When the breaker opens on a fault of up to 10 kA at 415 V, an arc follows the moving contact. A stack of seven plates in each pole must draw that arc in, split it and cool it until current zero. Please design the plate; all seven are the same. With three poles we need 2,100,000 a year.

Take the centre of the stack as datum, x toward the line end.

- Two insulating cheeks, 1 mm thick, hold the plates. Their inner faces are 15 mm apart. Each has slots of 3.1 x 1.3 mm at x = ±3.5 mm, on levels 2.8 mm apart.
- The chamber is 18.5 mm wide and runs from x = -8.5 to +8.5 mm.
- The contact arm is 3 mm thick and its tip 4 mm wide. It swings up through the stack from an axis at x = -35.3 mm, level with the lowest plate, and reaches 37.5 mm from that axis. It must never touch a plate.

The plate has to attract the arc, so it must be magnetic. I blank it from 1.2 mm DC01 and nickel plate it. At 2.8 mm spacing that leaves gaps of 1.6 mm between plates.

The body is 15 x 15 mm, with a notch 12 mm deep that opens toward the mechanism. The arm swings in this notch, with about 1.5 mm beside the contact tip. The notch narrows from 8 mm at its mouth to 3.2 mm at its root. Steel therefore comes closer on both sides as the arc moves in, and draws it on, away from the contact. A 3 mm bridge closes the plate behind the root.

Two lugs on each side, 3 mm wide, pass through the cheeks and keep the plate from tilting. They are staked over into heads 4 mm wide and 0.6 mm high, which tie plates and cheeks into one unit. Across the heads this measures 15 + 2 + 1.2 = 18.2 mm, inside the 18.5 mm chamber.

The model, in build123d:

```python
"""Arc plate."""

from build123d import *

FIBRE = 1
CHUTE_W = 15
PLATE_L = 15
PLATE_T = 1.2
LUG_X, LUG_W, LUG_HEAD = 3.5, 3, (4, 0.6)
LUG_L = FIBRE + LUG_HEAD[0] * LUG_HEAD[1] / LUG_W  # before staking


def mirrored(half):
    """Corners (x, y, radius) of one half, closed by their image in the x axis."""
    return half + [(x, -y, r) for x, y, r in reversed(half)]


PLATE_HALF = [(4.5, -1.6, 0.9), (2.8, -3.4, 2), (-PLATE_L / 2, -4, 0.8), (-PLATE_L / 2, -CHUTE_W / 2, 0.8), (PLATE_L / 2, -CHUTE_W / 2, 0.8)]


def rounded(corners):
    with BuildSketch() as sketch:
        Polygon(*[c[:2] for c in corners], align=None)
        for x, y, radius in corners:
            if radius:
                fillet(sketch.vertices().sort_by_distance((x, y))[0], radius)
    return sketch.sketch


staked = True

lug = FIBRE if staked else LUG_L
with BuildPart() as part:
    with BuildSketch():
        add(rounded(mirrored(PLATE_HALF)))
        with GridLocations(2 * LUG_X, CHUTE_W + lug, 2, 2):
            Rectangle(LUG_W, lug)
        if staked:
            with GridLocations(2 * LUG_X, CHUTE_W + 2 * FIBRE + LUG_HEAD[1], 2, 2):
                Rectangle(*LUG_HEAD)
    extrude(amount=PLATE_T / 2, both=True)

result = part.part
```
